Two of these make one counter-clockwise rotor (seen from above) on a pocket drone. Each swings freely on its own screw, so that it can fold, and is thrown open by spinning. Datum: the pivot axis, z 0 on the motor's top face; millimetres.

- The pivot is 5 from the motor's axis, and the next rotor's axis is 131 away.
- Screw: shoulder Ø2.8 and 3.8 long, head Ø4.5 and 0.9 high. Tightening it must not clamp the blade.
- A pair gives 0.5 N at 8,000 rpm for no more than 6 mN m, and 1.1 N at 12,000 rpm.
- Nothing higher than 5.2; the arm lies 6.5 below z 0.
- Customers replace blades themselves and must not mix them up with clockwise ones. The pod that holds a clockwise rotor's motor, at the arm's end, has a notch in its rim; this rotor's pod has none.
- It hits grass and furniture.
- 400,000 a year, sold cheaply as spares too.

Thin, stiff and knocked about: that points to glass-filled nylon, PA6-GF30, injection moulded.

The blade reaches 52.5 from its pivot, so the rotor is 115 across and clears the next one by 16 if both are alike. Its chord grows to about 15 near mid-span and falls to 6 at the tip. The outer half is twisted to a pitch of about 66 mm a turn. Nominal thickness goes from 1.7 at the root to 0.8 at the tip. Thinner would fly better, but the melt has to fill it; only the trailing edge tapers to 0.2.

The hub is 4.6 high with a 3.0 hole. The screw's head sits in a recess whose floor is at 3.6, so the 3.8 shoulder leaves 0.2 of play. At 12,000 rpm the 0.7 g outside the hub pulls with about 35 N, only 5.5 MPa on the 6.3 mm² of its root beside the hub.

A sunken dash beside the hub tells it from the other hand.

The part in build123d (millimetres):

```python
"""Propeller blade CCW."""

import math
from build123d import *

HUB_D = 6.4
HUB_H = 4.6
SHOULDER_D = 2.8
SHOULDER_L = 3.8
BLADE_HEAD = (4.5, 0.9)
BLADE = [(1.7, 2.0, 3.2, -2.0, 2.0, 1.7), (5, 3.5, 3.7, -3.5, 1.6, 1.45), (10, 5.5, 4.1, -6.0, 0.6, 1.2), (17, 6.3, 3.9, -8.0, -1.0, 1.05), (25, 6.2, 3.2, -8.5, -1.5, 1.0),
         (34, 5.7, 2.3, -7.6, -1.4, 0.95), (43, 4.8, 1.1, -5.7, -1.2, 0.9), (49, 3.9, 0.3, -3.9, -1.2, 0.85), (52.5, 3.1, -0.2, -2.8, -1.3, 0.8)]
CAMBER = 0.035
BLADE_PLAY = 0.2
TRAILING_EDGE = 0.2
TRAILING_TAPER = 0.9
BLADE_LEAST = 0.8  # between the round nose and the trailing edge's taper, so that the melt fills it
FOIL = [(0, 0, 0), (0.025, 0.7, 0), (0.1, 1, 0.5), (0.3, 1, 1), (0.6, 1, 0.6)]  # shares of the chord, of the least thickness, and of the rest of the thickness
MARK_AT, MARK_D, MARK_DASH, MARK_DEPTH = 6.2, 1.0, 1.8, 0.3  # a dot on clockwise blades, whose pods have a notch in the rim; a dash on the others


def rise(height, degrees):
    return abs(height) * math.tan(math.radians(degrees))


def peg(x, y, d, z0, z1, draft=0.5, plane=Plane.XY):
    """A round boss or core pin that has the diameter d at its tip z1."""
    at = Plane(plane.from_local_coords((x, y, z0)), plane.x_dir, plane.z_dir * math.copysign(1, z1 - z0))
    return Solid.make_cone(d / 2 + rise(z1 - z0, draft), d / 2, abs(z1 - z0), at) if draft else Solid.make_cylinder(d / 2, abs(z1 - z0), at)


def blade_section(row, below=0):
    """An airfoil across the blade, or with below all that lies under its camber line."""
    x, y0, z0, y1, z1, thick = row
    chord = math.hypot(y1 - y0, z1 - z0)
    point = lambda t, up: Vector(x, y0 + (y1 - y0) * t, z0 + (z1 - z0) * t + 4 * CAMBER * chord * t * (1 - t) + up)
    if below:
        line = [point(t, 0) for t in (-0.15, 0.5, 1.15)]
        corners = [line[2], Vector(x, -20, line[2].Z), Vector(x, -20, -below), Vector(x, 20, -below), Vector(x, 20, line[0].Z), line[0]]
        return Wire([Edge.make_spline(line, parameters=[0, 1, 2]), *(Edge.make_line(a, b) for a, b in zip(corners, corners[1:]))])
    rows = [*FOIL, (1 - TRAILING_TAPER / chord, 1, 0)]
    half = lambda least, rest: (BLADE_LEAST * least + (thick - BLADE_LEAST) * rest) / 2 * chord / (y0 - y1)
    top, low = ([point(t, way * half(*shares)) for t, *shares in rows] for way in (1, -1))
    steps, tail = [math.sqrt(t) for t, *_ in FOIL] + [0.97], [top[-1], point(1, TRAILING_EDGE / 2), point(1, -TRAILING_EDGE / 2), low[-1]]
    return Wire([Edge.make_spline(top, parameters=steps), *(Edge.make_line(a, b) for a, b in zip(tail, tail[1:])), Edge.make_spline(low, parameters=steps)])


mark = MARK_DASH

foil = Solid.make_loft([blade_section(row) for row in BLADE])
top = max(point.Z for point, _ in foil.find_intersection_points(Axis((MARK_AT, 0, 0), (0, 0, 1))))
with BuildPart() as blade:
    add([foil, peg(0, 0, HUB_D - 0.1, 0, HUB_H, 0.6)])
    add([peg(0, 0, SHOULDER_D + BLADE_PLAY, HUB_H, -1, 0), peg(0, 0, BLADE_HEAD[0] + 0.3, HUB_H + 1, SHOULDER_L - BLADE_PLAY, 1)], mode=Mode.SUBTRACT)
    with BuildSketch(Plane((MARK_AT, 0, top - MARK_DEPTH))):
        SlotOverall(mark, MARK_D) if mark > MARK_D else Circle(MARK_D / 2)
    extrude(amount=1, mode=Mode.SUBTRACT)

result = blade.part
```
